Design the upper shell of a hobby servo. It covers the gears, steadies the output shaft and hangs the servo from its chassis. Datum: middle of the servo's base, z up, y toward the output, mm.
- Middle case: 41×19.4 at z 26; its lip stands 0.7 high, 1.05 inside the edge, and rises to 2.4 in four tapered guide posts, at x ±3.9 to ±5.4 by both end walls.
- Chassis: below the tabs, whose underside is at z 28; its screws, on 48×10, pass through rubber grommets and eyelets in ø4.1 holes in the tabs.
- Four ø2 thread-forming screws from below at x ±7.3, y ±17.7, tips at z 31.4.
- Output, y 10: wheel ø16.4 up to z 31.3; bush ø9×3 from z 36.1, loaded 62 N sideways; horn turns above z 40.5.
- The wheel's lug, 2.4 wide, reaches 6.7 from its axis at z 31.3–33.9. Stop it 100° either side of +y.
- Third gear: ø14.9, z 31.7–35.4, on a ø1.5 pin at y −1.1 ending at z 37.5, 42 N.
- Second gear: ø15 up to z 26.9, ø9 to 31.3 and ø4.7 to 35.4, on a ø1.2 pin at y −10.1 ending at z 37.2.
- Sticker: 15.7×9.8, motor end.
- 100,000 yearly.

The cover locates a bearing and two pins, so it needs a stiff plastic that holds its size in damp. PBT-GF30, injection moulded, does that and forms the tabs in the same shot.

The hollow follows the gears. Beside the output wheel the wall thins to 0.8, because the wheel nearly fills the width. The bush is pressed 0.03 tight into a tower of ø11.6, which leaves 1.3 of wall round it. The pin sockets have six flats set to the pin's size. Moulded to ±0.02, a tight one crushes a little on its pin and doesn't split, and a slack one leaves up to 0.02 of play. The larger one carries 42 N. Its pin touches a flat only along a line 1.5 long, so the flat yields until the strip is about 42 / (1.5 x 120 MPa) = 0.23 wide. The pin has then sunk about 0.01, which turns the output by less than 0.1°, so the socket holds.

Two braced ribs start 5 from the output axis and catch the outer 1.7 of the lug.

The tabs are 2.7 thick, span 55, and each has a triangular rib back to the body. The screws enter pilot holes by 5.4. A raised pad 16.1 wide takes the sticker.

CAD program (CadQuery, mm):

```python
"""Top cover."""

import math
import cadquery as cq

CASE_W, CASE_L = 19.4, 41  # at the upper seam
END_BOW, CORNER_R = 50, 2.2
UPPER_SEAM = 26
DRAFT, SHOW_DRAFT, END_LEAN, SIDE_LEAN = 0.6, 1, 3.5, 6
WALL, ROOF = 1, 1.2
EDGE_R, SEAM_BREAK = 0.4, 0.12
SCREW_X, SCREW_Y, CORNER_BOSS_R = 7.3, 17.7, 1.9
SCREW_HOLE = 2.2
SCREW_PILOT = 1.7
TAB_Z, TAB_T, TAB_W, TAB_SPAN, TAB_BOW, TAB_R = 28, 2.7, 17.6, 55, 60, 1.8
MOUNT_X, MOUNT_Y, MOUNT_D = 10, 48, 4.1
RIB_W, RIB_H, RIB_SPAN = 1.2, 3.8, 54
SHOULDER = (35.2, 36.6, 36.3)  # heights at the motor end, the middle and the shaft end
PAD_Z, STEP_Z, PANEL_Z = 38, 37.1, 38.2
PAD_W, PAD_WIDEST, PAD_NOSE, PAD_NOSE_W, PAD_BOW, PAD_R = 16.1, -4.5, -16.2, 12.2, 0.9, 2.2
PAD_BACK, STEP_END, STEP_END_W, NOSE_RUN = -3.8, 4.8, 10.6, 1.4
PANEL_R, PANEL_FLARE, WAIST_W, PANEL_FALL = 8.1, 45, 6.4, 4
TOWER_D, TOWER_Z, CAP_D, CAP_Z = 11.6, 39.8, 9.8, 40.3
MESH_1 = (0.3, 10, 50, 0.4, 20, 0.06)
MESH_3 = (0.4, 9, 36, 0.4, 20, 0.03)
MESH_4 = (0.6, 11, 26, 0.3, 25, 0.02)
OUTPUT_Y = 10
CENTRE_Y = OUTPUT_Y - MESH_4[0] * (MESH_4[1] + MESH_4[2]) / 2
MOTOR_Y = CENTRE_Y - MESH_1[0] * (MESH_1[1] + MESH_1[2]) / 2
END_PLAY, PASSING, TIP_ROOM = 0.12, 0.4, 0.28  # at a thrust face, between wheels that overlap, and round the teeth
LEAD_IN = 0.3
BLEND = 0.4
FIRST_Z, OUTPUT_Z = 23.8, 27.1
FIRST_FACE, SECOND_FACE, THIRD_FACE, OUTPUT_FACE = 1, 1.7, 3.7, 4.2
SECOND_Z = FIRST_Z + FIRST_FACE + PASSING
THIRD_Z = SECOND_Z + SECOND_FACE + PASSING
THIRD_PINION = OUTPUT_Z + OUTPUT_FACE + PASSING - THIRD_Z
GEAR_TOP = THIRD_Z + THIRD_PINION + THIRD_FACE
CENTRE_PIN_D, CENTRE_PIN_L, CENTRE_PIN_Z = 1.5, 15.8, 21.7
SHORT_PIN_D, SHORT_PIN_L, SHORT_PIN_Z = 1.2, 11, 26.2
PIN_WALL, PIN_BREAK = 0.85, 0.15
PRESS = 0.03  # interference of the bush in the tower
BUSH_BORE, BUSH_D, BUSH_H, BUSH_Z = 6, 9, 3, 36.1
LUG_W = 2.4
STOP_X = 5
STOP_T = 1.2
STOP_BRACE = 2.4
STOP_ANGLE = 100


def up(z, outline):
    """The outline, raised and ready to extrude."""
    return cq.Workplane("XY", origin=(0, 0, z)).add(outline.moved(cq.Location((0, 0, z)))).toPending()


def lean(height, angle=DRAFT):
    return height * math.tan(math.radians(angle))


def tip_radius(mesh):
    module, _, teeth, shift = mesh[:4]
    return module * (teeth / 2 + 1 - shift)


def polar(radius, angle):
    return radius * math.cos(angle), radius * math.sin(angle)


def arc_middle(start, end, tangent):
    """The midpoint of the arc that leaves its start along the tangent."""
    x, y = end[0] - start[0], end[1] - start[1]
    turn = math.atan2(x * tangent[1] - y * tangent[0], x * tangent[0] + y * tangent[1])
    bulge = math.tan(turn / 2) / 2
    return (start[0] + end[0]) / 2 - y * bulge, (start[1] + end[1]) / 2 + x * bulge


def tapered(lower, upper, z, height):
    """A straight-sided transition between two outlines."""
    wires = [lower.moved(cq.Location((0, 0, z))), upper.moved(cq.Location((0, 0, z + height)))]
    return cq.Workplane(obj=cq.Solid.makeLoft(wires, True))


def post(radius, height, at):
    return cq.Workplane("XY", origin=at).circle(radius).extrude(height)


def cone(lower, upper, height, at):
    return cq.Workplane(obj=cq.Solid.makeCone(lower, upper, height, cq.Vector(*at)))


def bowed(width, length, bow, corner):
    """A rectangle whose ends bow outward."""
    side = length / 2 - bow + math.sqrt(bow ** 2 - (width / 2) ** 2)
    outline = (
        cq.Workplane("XY")
        .moveTo(-width / 2, -side)
        .threePointArc((0, -length / 2), (width / 2, -side))
        .lineTo(width / 2, side)
        .threePointArc((0, length / 2), (-width / 2, side))
        .close()
        .val()
    )
    return outline.fillet2D(corner, outline.Vertices())


def case_outline():
    return bowed(CASE_W, CASE_L, END_BOW, CORNER_R)


def room_outline(inset, blend=BLEND + 0.2):
    """The inside of the case, between its four screw bosses."""
    half, top, bow = CASE_W / 2 - inset, CASE_L / 2 - inset, END_BOW - inset
    radius = CORNER_BOSS_R + inset - WALL
    x, y = SCREW_X - radius, SCREW_Y - radius
    end = top - bow + math.sqrt(bow ** 2 - x ** 2)
    mid_x, mid_y = SCREW_X - radius / math.sqrt(2), SCREW_Y - radius / math.sqrt(2)
    outline = (
        cq.Workplane("XY")
        .moveTo(half, -y)
        .lineTo(half, y)
        .lineTo(SCREW_X, y)
        .threePointArc((mid_x, mid_y), (x, SCREW_Y))
        .lineTo(x, end)
        .threePointArc((0, top), (-x, end))
        .lineTo(-x, SCREW_Y)
        .threePointArc((-mid_x, mid_y), (-SCREW_X, y))
        .lineTo(-half, y)
        .lineTo(-half, -y)
        .lineTo(-SCREW_X, -y)
        .threePointArc((-mid_x, -mid_y), (-x, -SCREW_Y))
        .lineTo(-x, -end)
        .threePointArc((0, -top), (x, -end))
        .lineTo(x, -SCREW_Y)
        .threePointArc((mid_x, -mid_y), (SCREW_X, -y))
        .close()
        .val()
    )
    corners = [v for v in outline.Vertices() if abs(v.X) > SCREW_X + 0.01 or abs(v.Y) > SCREW_Y + 0.01]
    return outline.fillet2D(blend, corners)


def pad_outline(grow=0, nose=0):
    """The oval that carries the label."""
    half, front = PAD_W / 2 + grow, PAD_NOSE - nose
    cheek, tail = (PAD_NOSE_W / 2 + grow, front + PAD_BOW), (STEP_END_W / 2 + grow, STEP_END + grow)
    fore = arc_middle((half, PAD_WIDEST), cheek, (0, -1))
    aft = arc_middle((half, PAD_WIDEST), tail, (0, 1))
    outline = (
        cq.Workplane("XY")
        .moveTo(-cheek[0], cheek[1])
        .threePointArc((0, front), cheek)
        .threePointArc(fore, (half, PAD_WIDEST))
        .threePointArc(aft, tail)
        .lineTo(-tail[0], tail[1])
        .threePointArc((-aft[0], aft[1]), (-half, PAD_WIDEST))
        .threePointArc((-fore[0], fore[1]), (-cheek[0], cheek[1]))
        .close()
        .val()
    )
    return outline.fillet2D(PAD_R + grow, [v for v in outline.Vertices() if v.Y < cheek[1] + 0.01])


def panel_outline(grow=0, inset=0):
    """The round panel about the shaft, narrowing to a waist at the label.

    The inset moves all its sides inward by the same distance.
    """
    radius = PANEL_R + grow
    x, y = polar(1, math.radians(-PANEL_FLARE))
    flare, waist = (radius * x, OUTPUT_Y + radius * y), (WAIST_W / 2 + grow, PAD_BACK - 2 * grow)
    # Circle of the hollow flank
    dx, dy = waist[0] - flare[0], waist[1] - flare[1]
    hollow = (dx ** 2 + dy ** 2) / (2 * (dx * x + dy * y))
    centre = (flare[0] + hollow * x, flare[1] + hollow * y)

    radius, hollow, back = radius - inset, hollow + inset, waist[1] + inset
    flare = (radius * x, OUTPUT_Y + radius * y)
    waist = (centre[0] - math.sqrt(hollow ** 2 - (back - centre[1]) ** 2), back)
    flank = arc_middle(flare, waist, (y, -x))
    return (
        cq.Workplane("XY")
        .moveTo(*flare)
        .threePointArc((0, OUTPUT_Y + radius), (-flare[0], flare[1]))
        .threePointArc((-flank[0], flank[1]), (-waist[0], waist[1]))
        .lineTo(*waist)
        .threePointArc(flank, flare)
        .close()
        .val()
    )


def above_shoulder(drop=0):
    """All that lies above the crowned shoulder."""
    ends = CASE_L / 2 + 0.5
    crown = [(y, z - drop) for y, z in zip((-ends, 0, ends), SHOULDER)]
    return (
        cq.Workplane("YZ")
        .moveTo(*crown[0])
        .threePointArc(crown[1], crown[2])
        .lineTo(ends, CAP_Z)
        .lineTo(-ends, CAP_Z)
        .close()
        .extrude(CASE_W, both=True)
    )


def pin_socket(mouth, across, depth):
    """Six-sided, so that a tight pin crushes the flats and doesn't split the boss."""
    return (
        cq.Workplane("XY", origin=mouth)
        .transformed(rotate=(0, 0, 30))
        .polygon(6, across, circumscribed=True)
        .extrude(depth)
        .faces(">Z")
        .edges()
        .chamfer(PIN_BREAK - 0.02)
        .union(cone(across / 2 + LEAD_IN, across / 2 - 0.05, LEAD_IN + 0.05, mouth))
    )


def label_pad():
    foot = SHOULDER[0] - 0.7
    pad = tapered(pad_outline(0.15, NOSE_RUN), pad_outline(), foot, PAD_Z - foot)
    pad = pad.faces(">Z").edges().fillet(0.15)
    # low steps on both sides of the waist
    label = (
        cq.Workplane("XY", origin=(0, PAD_BACK - CASE_L / 2, STEP_Z))
        .rect(PAD_W + 0.6, CASE_L)
        .extrude(2)
        .edges("|Z")
        .fillet(1.6)
    )
    steps = cq.Workplane("XY", origin=(0, 0, STEP_Z)).rect(CASE_W, CASE_L).extrude(2).cut(label)
    return pad.cut(steps)


def shaft_panel(grow=0, drop=0):
    """The raised panel; behind the shaft its top falls away into the shoulder."""
    foot, end = SHOULDER[0] - drop - 1, OUTPUT_Y + PANEL_R + 0.5
    height = PANEL_Z - drop - foot
    spread = lean(height, 2)
    brow, tail = (PANEL_FALL, PANEL_Z - drop), (end, SHOULDER[2] - drop - 0.6)
    fall = (
        cq.Workplane("YZ")
        .moveTo(*brow)
        .threePointArc(arc_middle(brow, tail, (1, 0)), tail)
        .lineTo(end, CAP_Z)
        .lineTo(PANEL_FALL, CAP_Z)
        .close()
        .extrude(CASE_W, both=True)
    )
    return (
        tapered(panel_outline(grow + spread), panel_outline(grow + spread, spread), foot, height)
        .cut(fall)
        .edges()
        .filter(lambda e: e.BoundingBox().zmin > foot + 0.1 and abs(e.Center().x) > 1 and e.Length() > 2)
        .fillet(0.2)
    )


def tab_ribs():
    top, root = TAB_Z + TAB_T, CASE_L / 2 - lean(TAB_T + RIB_H, END_LEAN) - 0.05
    side = (
        cq.Workplane("YZ")
        .polyline([(-RIB_SPAN / 2, top), (RIB_SPAN / 2, top), (root, top + RIB_H), (-root, top + RIB_H)])
        .close()
        .extrude(RIB_W, both=True)
    )
    return (
        cq.Workplane("XY", origin=(0, 0, top))
        .rect(RIB_W, RIB_SPAN + 1)
        .extrude(RIB_H, taper=SHOW_DRAFT)
        .intersect(side)
    )


def gear_room():
    """The hollow of the top cover, which follows shoulder, pad and panel."""
    stop_z, knee, half = OUTPUT_Z + OUTPUT_FACE + PASSING, TAB_Z - 1, CASE_W / 2 - WALL
    rise = PAD_Z - UPPER_SEAM
    inset = lean(rise, END_LEAN / 2)
    room = tapered(room_outline(WALL), room_outline(WALL + inset, BLEND + 0.2 - inset), UPPER_SEAM, rise)
    # the side walls lean in with the outside
    low, high = half + lean(knee - UPPER_SEAM + 1, SIDE_LEAN - 1), half - lean(PAD_Z - knee, SIDE_LEAN - 1)
    sides = (
        cq.Workplane("XZ")
        .polyline([(-low, UPPER_SEAM - 1), (low, UPPER_SEAM - 1), (high, PAD_Z), (-high, PAD_Z)])
        .close()
        .extrude(CASE_L, both=True)
    )
    room = room.intersect(sides).cut(above_shoulder(ROOF))
    # under the pad and its steps
    room = room.union(up(SHOULDER[0] - ROOF - 0.5, pad_outline(-0.8, -0.8)).extrude(STEP_Z - SHOULDER[0] + 0.5))
    # under the label
    front = (
        cq.Workplane("XY", origin=(0, PAD_BACK - ROOF - CASE_L / 2, STEP_Z - ROOF))
        .rect(CASE_W, CASE_L)
        .extrude(PAD_Z - STEP_Z)
    )
    room = room.union(up(STEP_Z - ROOF, pad_outline(-1.4, -1.4)).extrude(PAD_Z - STEP_Z).intersect(front))
    # under the panel, behind the centre pin
    behind = cq.Workplane("XZ", origin=(0, CENTRE_Y + 1, 0)).rect(2 * CASE_W, 2 * CAP_Z).extrude(-CASE_L)
    room = room.union(shaft_panel(-ROOF, ROOF).intersect(behind))
    for y, mesh, top in ((OUTPUT_Y, MESH_4, OUTPUT_Z + OUTPUT_FACE), (CENTRE_Y, MESH_3, GEAR_TOP)):  # room round the last two wheels
        radius, height = tip_radius(mesh) + TIP_ROOM, top + END_PLAY + 0.25 - UPPER_SEAM
        room = room.union(cone(radius + lean(height), radius, height, (0, y, UPPER_SEAM)))
    # two braced ribs stop the output gear's lug when it is turned by hand
    edge = -LUG_W / 2
    stop = (
        cq.Workplane("XY", origin=(0, OUTPUT_Y, stop_z))
        .transformed(rotate=(0, 0, 90 - STOP_ANGLE))
        .polyline([
            (STOP_X, edge),
            (STOP_X, edge - STOP_BRACE),
            (STOP_X + STOP_T, edge - STOP_BRACE),
            (STOP_X + STOP_T, edge - STOP_T),
            (STOP_X + CASE_W / 2, edge - STOP_T),
            (STOP_X + CASE_W / 2, edge),
        ])
        .close()
        .extrude(PANEL_Z - stop_z, taper=-DRAFT)
    )
    return room.cut(stop).cut(stop.mirror("YZ"))


def make_top_cover():
    gear_top, rise = GEAR_TOP + END_PLAY, PAD_Z - TAB_Z
    # Body, with its crowned shoulder
    crest = bowed(CASE_W - 2 * lean(rise, SIDE_LEAN), CASE_L - 2 * lean(rise, END_LEAN), END_BOW, CORNER_R - lean(rise, END_LEAN))
    cover = (
        tapered(case_outline(), crest, TAB_Z, rise)
        .cut(above_shoulder())
        .faces(">Z")
        .edges()
        .fillet(EDGE_R)
        .union(up(UPPER_SEAM, case_outline()).extrude(TAB_Z - UPPER_SEAM))
        .faces("<Z")
        .edges()
        .chamfer(SEAM_BREAK)
    )
    # Mounting tabs
    inset = lean(TAB_T, SHOW_DRAFT)
    tabs = tapered(
        bowed(TAB_W, TAB_SPAN, TAB_BOW, TAB_R),
        bowed(TAB_W - 2 * inset, TAB_SPAN - 2 * inset, TAB_BOW - inset, TAB_R - inset),
        TAB_Z,
        TAB_T,
    )
    cover = (
        cover.union(tabs)
        .edges()
        .filter(lambda e: abs(e.Center().z - TAB_Z - TAB_T) < 0.01 and abs(e.Center().y) > CASE_L / 2 + 1)
        .fillet(0.25)
    )
    mounts = (
        cq.Workplane("XY", origin=(0, 0, TAB_Z))
        .rarray(MOUNT_X, MOUNT_Y, 2, 2)
        .circle(MOUNT_D / 2)
        .extrude(TAB_T)
    )
    cover = cover.cut(mounts).union(tab_ribs())
    # Label pad, panel and shaft tower
    tower = (
        cq.Workplane("XZ", origin=(0, OUTPUT_Y, 0))
        .polyline([
            (0, BUSH_Z), (TOWER_D / 2 + 0.15, BUSH_Z), (TOWER_D / 2, TOWER_Z - 0.15), (TOWER_D / 2 - 0.15, TOWER_Z),
            (CAP_D / 2, TOWER_Z), (CAP_D / 2, CAP_Z - 0.12), (CAP_D / 2 - 0.12, CAP_Z), (0, CAP_Z),
        ])
        .close()
        .revolve(360, (0, 0, 0), (0, 1, 0))
    )
    cover = cover.union(label_pad()).union(shaft_panel()).union(tower).cut(gear_room())
    # Lead-in for the middle case's lip
    cover = cover.cut(tapered(room_outline(WALL - LEAD_IN + 0.05), room_outline(WALL + 0.05), UPPER_SEAM, LEAD_IN + 0.05))
    # Seat of the output bush
    seat = (0, OUTPUT_Y, BUSH_Z)
    cover = (
        cover.union(post(TOWER_D / 2 - 0.05, PANEL_Z - BUSH_Z, seat))
        .cut(post((BUSH_D - PRESS) / 2, BUSH_H, seat))
        .cut(cone(BUSH_D / 2 + LEAD_IN, BUSH_D / 2 - 0.1, LEAD_IN + 0.1, seat))
        .cut(post(BUSH_D / 2 + LEAD_IN, -1, seat))
        .cut(post(BUSH_BORE / 2 + 0.15, CAP_Z - BUSH_Z, seat))
    )
    # Sockets that push onto the two gear pins, their flats set to the pins' size
    for y, pin, pin_top in ((CENTRE_Y, CENTRE_PIN_D, CENTRE_PIN_Z + CENTRE_PIN_L), (MOTOR_Y, SHORT_PIN_D, SHORT_PIN_Z + SHORT_PIN_L)):
        mouth = (0, y, gear_top)
        cover = cover.union(post(pin / 2 + PIN_WALL, PAD_Z - 0.5 - gear_top, mouth))
        cover = cover.cut(pin_socket(mouth, pin, pin_top + 0.1 - gear_top))
    # Pilot holes of the case screws, cored up to the roof
    for y, shoulder in ((-SCREW_Y, SHOULDER[0]), (SCREW_Y, SHOULDER[2])):
        depth = shoulder - ROOF - UPPER_SEAM
        for x in (-SCREW_X, SCREW_X):
            at = (x, y, UPPER_SEAM)
            cover = cover.cut(cone(SCREW_PILOT / 2 + 0.02, SCREW_PILOT / 2 + 0.02 - lean(depth), depth, at))
            cover = cover.cut(cone(SCREW_HOLE / 2, SCREW_PILOT / 2 - 0.05, 0.5, at))
    return cover


result = make_top_cover()
```
